A field robot's deck has to stand 46 mm above its sheet metal box, to clear the tyres. Along each side one rail fills that gap, so two are needed a year. Taking the rail's outer face, foot and mid-length as datum: M5 deck screws pass down through it 8 mm in, at mid-length and 125 mm to each side, into nuts in the box. A foam seal 4 mm wide under the deck runs along it, centred 15 mm in. Boards 18 mm thick close the riser's ends, flush with the box's 320 mm length; each takes two 3.5 x 45 mm wood screws through the rail, 151 mm from mid-length and 10 and 24 mm above the foot. The deck and its load press on it with 50 N, and somebody leaning on the robot adds 250 N. Thin cables run along both faces, and it gets damp.

Three hundred newtons on a foot of 320 x 18 mm is 0.05 MPa, so the rail is shaped by what has to pass it. Planed pine, 18 mm thick, is sawn to 320 x 46 mm, drilled in a jig and varnished against damp. Its flat faces take adhesive cable clips anywhere.

The thickness has to hold the deck screws and the seal side by side. The 5.5 mm screw holes leave 5.25 mm of wood outside them. The seal lies inboard of them, from 13 to 17 mm, and keeps 1 mm to the inner edge. So water that creeps in between deck and rail does not cross the seal. At the screws, though, it can get round it: the holes leave 0.25 mm all round an M5 screw, and water that runs down there can creep under the foot into the box. Before the rail is laid on the box, each hole therefore needs a ring of sealant round its mouth in the foot, and each screw some on its thread.

The holes for the end boards' screws are countersunk from outside, which keeps the heads out of the way of the cables along the rail. An 18 mm rail leaves 27 mm of each 45 mm screw to hold in the end board.

CAD program (build123d, mm):

```python
"""Riser rail. The outer face is X = 0."""

from build123d import *

CLEAR = {2: 2.2, 3: 3.4, 3.5: 4, 4: 4.5, 5: 5.5}  # clearance holes
BOX_L = 320
RISER_W, RISER_H, BOARD_T = 150, 46, 18
RISER_SCREW_Z = (10, 24)
DECK_SCREW_X, DECK_SCREW_YS = 67, (-125, 0, 125)


def circles(plane, d, points):
    with BuildSketch(plane) as pattern:
        with Locations(*points):
            Circle(d / 2)
    return pattern.sketch


with BuildPart() as rail:
    Box(BOARD_T, BOX_L, RISER_H, align=(Align.MAX, Align.CENTER, Align.MIN))
    extrude(circles(Plane.XY, CLEAR[5], [(DECK_SCREW_X - RISER_W / 2, y) for y in DECK_SCREW_YS]), RISER_H, mode=Mode.SUBTRACT)
    with Locations(Plane.YZ), Locations(*[(s * (BOX_L - BOARD_T) / 2, z) for s in (-1, 1) for z in RISER_SCREW_Z]):
        CounterSinkHole(CLEAR[3.5] / 2, 3.5, BOARD_T, 90)

result = rail.part
```
